A carbon brush needs a guide that also brings it current. Radii r are from the motor's axis; heights are from the brush plate's face.

- Brush: 6 mm wide, 10 high, 11 long when new, with 5 mm to wear and its long edges chamfered by 0.5 mm. It runs radially on a commutator of 30 mm diameter.
- A coil spring, 5.5 mm across, pushes it inward from r = 33.5.
- The brush's 1 mm pigtail leaves the side away from the plate, at r = 24 when new, and travels with it.
- For assembly the brush is held 2 mm back by a pin through a 1.2 mm hole across it, at r = 24.
- Plate: 1.5 mm plastic, with slots 2.8 mm long at r = 20.5 and 29, their outer edges 3.6 mm either side of the middle.
- The tube's wall is at r = 36.
- 2.9 A rated, 7.2 A peak; the supply wire is soldered on.
- Each motor takes two: 40,000 a year.

Brass conducts, solders and folds well, so one 0.5 mm stamping serves as guide, terminal and spring seat. It is a channel of 6.1 × 10.1 mm inside, which gives the brush 0.1 mm of play; the plate closes the fourth side.

The channel starts at r = 16.5, 1.5 mm off the commutator. A fully worn brush, 6 mm long, is still guided over 4.5 mm. At the back a flap folds down at r = 33.5 as the spring's seat, and the box ends at r = 34, clear of the tube.

The pigtail runs in a 2 mm slot in the roof. The slot is open at the commutator's end, because the brush goes in there with its pigtail on. It reaches far enough back for the parked brush. Holes of 1.2 mm through both side walls take the parking pin.

Four tabs, 2.5 mm wide, pass through the plate and are staked to 4 mm behind it.

The part in FreeCAD (millimetres):

```python
"""Brush box."""

import math

import FreeCAD as App
import Part
from FreeCAD import Vector

BRUSH_PLATE_T = 1.5
BRUSH_A = 6
BRUSH_B = 10
BRUSH_PLAY = 0.1
BRUSH_LIFT = 2
PARK_R, PARK_D = 24, 1.2  # a fitter's pin through box and brush holds it lifted until the armature is in
BOX_T, BOX_IN_R, BOX_OUT_R, TAB_W, TAB_RS, TAB_HEAD_W, TAB_HEAD_H = 0.5, 16.5, 33.5, 2.5, (20.5, 29), 4, 1
BOX_WALL_R, FLAP_GAP, PIGTAIL_R, TAB_L = BOX_OUT_R - 1.5, 1, 24, BRUSH_PLATE_T + TAB_HEAD_H * TAB_HEAD_W / TAB_W
PIGTAIL_WAY, PIGTAIL_WAY_W = (BOX_IN_R, PIGTAIL_R + BRUSH_LIFT), 2  # open at the box's mouth, where the brush goes in


def outline(u_dir, v_dir, *corners):
    """A face through corners (u, v), or (u, v, radius) where one is rounded.

    Rounded corners are square ones, and the last corner is sharp.
    """
    points = [u_dir * c[0] + v_dir * c[1] for c in corners]
    edges = []
    at = points[-1]
    for i, (u, v, *radius) in enumerate(corners):
        start = end = points[i]
        if radius:
            r = radius[0]
            back = (points[i - 1] - points[i]).normalize()
            ahead = (points[(i + 1) % len(points)] - points[i]).normalize()
            start, end = points[i] + back * r, points[i] + ahead * r
        edges.append(Part.LineSegment(at, start).toShape())
        if radius:
            middle = points[i] + (back + ahead) * (r * (1 - math.sqrt(0.5)))
            edges.append(Part.Arc(start, middle, end).toShape())
        at = end
    return Part.Face(Part.Wire(edges))


BOX_HALF = (BRUSH_A + BRUSH_PLAY) / 2  # inside the brush box
BOX_H = BRUSH_B + BRUSH_PLAY


def side_boxes(length, height, top):
    """Boxes in line with the side walls at each of TAB_RS, hanging from z = top"""
    return [
        Part.makeBox(length, BOX_T, height, Vector(r - length / 2, side * (BOX_HALF + BOX_T / 2) - BOX_T / 2, top - height))
        for r in TAB_RS
        for side in (1, -1)
    ]


def brush_box_blank(tab_l=TAB_L):
    """Folded, before its tabs are staked; it stands on z = 0 with x as the radius"""
    t, wide, roof, back = BOX_T, BOX_HALF + BOX_T, BOX_H + BOX_T, BOX_OUT_R + BOX_T
    x, y, z = Vector(1, 0, 0), Vector(0, 1, 0), Vector(0, 0, 1)

    channel = outline(y, z, (-wide, 0), (-wide, roof, 2 * t), (wide, roof, 2 * t), (wide, 0), (BOX_HALF, 0), (BOX_HALF, BOX_H, t), (-BOX_HALF, BOX_H, t), (-BOX_HALF, 0))
    channel.translate(x * BOX_IN_R)
    channel = channel.extrude(x * (BOX_WALL_R - BOX_IN_R))

    flap = outline(x, z, (BOX_OUT_R - 2, BOX_H), (BOX_OUT_R, BOX_H, t), (BOX_OUT_R, FLAP_GAP), (back, FLAP_GAP), (back, roof, 2 * t), (BOX_OUT_R - 2, roof))
    flap.translate(y * (t - BOX_HALF))
    flap = flap.extrude(y * (2 * (BOX_HALF - t)))  # the spring's seat

    blank = channel.multiFuse([flap] + side_boxes(TAB_W, tab_l, 0))

    # for the brush's pigtail
    mouth, end = PIGTAIL_WAY
    r = PIGTAIL_WAY_W / 2
    a, b = Vector(mouth, -r, BOX_H), Vector(end, -r, BOX_H)
    c, d = Vector(end, r, BOX_H), Vector(mouth, r, BOX_H)
    slot = Part.Face(Part.Wire([
        Part.LineSegment(a, b).toShape(),
        Part.Arc(b, Vector(end + r, 0, BOX_H), c).toShape(),
        Part.LineSegment(c, d).toShape(),
        Part.LineSegment(d, a).toShape(),
    ])).extrude(z * t)

    pin = Part.makeCylinder(PARK_D / 2, 2 * wide, Vector(PARK_R, -wide, BOX_H / 2), y)
    return blank.cut(slot).cut(pin).removeSplitter()


box = brush_box_blank(BRUSH_PLATE_T)
heads = side_boxes(TAB_HEAD_W, TAB_HEAD_H, -BRUSH_PLATE_T)  # staked behind the plate

result = box.multiFuse(heads).removeSplitter()
Part.show(result)
```
